A quadcopter's ring of rangefinders needs a base between it and four spacers. With the craft's axis as datum and x across the craft, the spacers have M3 threads at x ±32, y ±45, and their tops are the lower seat. The ring sits above on a flat foot 2.5 mm thick. It has four 3.4 mm holes on a radius of 43 mm, the first at 67.5° from x and the others at 90° steps. M3 screws 16 mm long come down through them, with 10 mm of free room under the base. Ring and payload together weigh about 0.33 kg, which makes 10 N in a hard landing. Every gram costs flight time. The yearly need is 20.

Two screw patterns that do not line up have to be joined lightly. I print a shallow dish in PETG, flat side down, which needs no supports.

The dish is 96 mm across, so it passes under all four ring screws. Its floor is 4.2 mm thick, and a 2.4 mm rim rises to 9 mm. The rim gives depth against bending for less mass than a solid disc.

Four 11 mm bosses merge with the rim on the 43 mm radius. Each has a bore 7.4 mm deep for a 6 mm long M3 insert, with a 3.4 mm hole below it. The 16 mm screw can run through and end 4.5 mm under the floor.

Ears 10 mm wide reach out to the spacers. They stay at floor height and keep the spacer screws' heads outside the rim. These screws go in before the ring, which then covers them.

The model, in FreeCAD:

```python
"""Deck."""

import math

import FreeCAD as App
import Part
from FreeCAD import Vector

CLEAR_M3 = 3.4
INSERT_WALL = 0.5
INSERT_BITE = 0.04
STANDOFF_AT = (32, 45)
M3_INSERT_L = 6
DECK_D, DECK_H, DECK_T, DECK_RIM, DECK_EAR = 96, 9, 4.2, 2.4, 10
DECK_BOSS_D = 11  # round the inserts for the ring
SENSORS = 8
RING_TURN = 180 / SENSORS
RING_MOUNT_R = 43


def pair(x, y):
    return [(x, y), (x, -y)]


def corners(x, y):
    return pair(x, y) + pair(-x, y)


def slot(x, y):
    """A bar through the centre, with a round end at (x, y) and one opposite."""
    half, r = math.hypot(x, y), DECK_EAR / 2
    a, b = Vector(-half, -r, 0), Vector(half, -r, 0)
    c, d = Vector(half, r, 0), Vector(-half, r, 0)
    wire = Part.Wire([
        Part.LineSegment(a, b).toShape(),
        Part.Arc(b, Vector(half + r, 0, 0), c).toShape(),
        Part.LineSegment(c, d).toShape(),
        Part.Arc(d, Vector(-half - r, 0, 0), a).toShape(),
    ])
    bar = Part.Face(wire).extrude(Vector(0, 0, DECK_T))
    return bar.rotated(Vector(0, 0, 0), Vector(0, 0, 1), math.degrees(math.atan2(y, x)))


deck = Part.makeCylinder(DECK_D / 2, DECK_H)
deck = deck.fuse([slot(x, y) for x, y in pair(*STANDOFF_AT)]).removeSplitter()
deck = deck.cut([
    Part.makeCylinder(CLEAR_M3 / 2, DECK_T + 2, Vector(x, y, -1))
    for x, y in corners(*STANDOFF_AT)
])

ring_mounts = []
for i in range(4):
    angle = math.radians(90 * i - RING_TURN)
    ring_mounts.append(Vector(RING_MOUNT_R * math.cos(angle), RING_MOUNT_R * math.sin(angle), 0))

# hollow top
hollow = Part.makeCylinder(DECK_D / 2 - DECK_RIM, DECK_H - DECK_T + 1, Vector(0, 0, DECK_T))
hollow = hollow.cut([Part.makeCylinder(DECK_BOSS_D / 2, DECK_H + 2, p) for p in ring_mounts])
deck = deck.cut(hollow)

bore_depth = M3_INSERT_L + 1.4
holes = []
for p in ring_mounts:
    holes.append(Part.makeCylinder(CLEAR_M3 / 2, DECK_H + 2, p - Vector(0, 0, 1)))
    holes.append(Part.makeCylinder(3 / 2 + INSERT_WALL - INSERT_BITE, bore_depth + 1,
                                   p + Vector(0, 0, DECK_H - bore_depth)))
deck = deck.cut(holes).removeSplitter()

result = deck
Part.show(result)
```
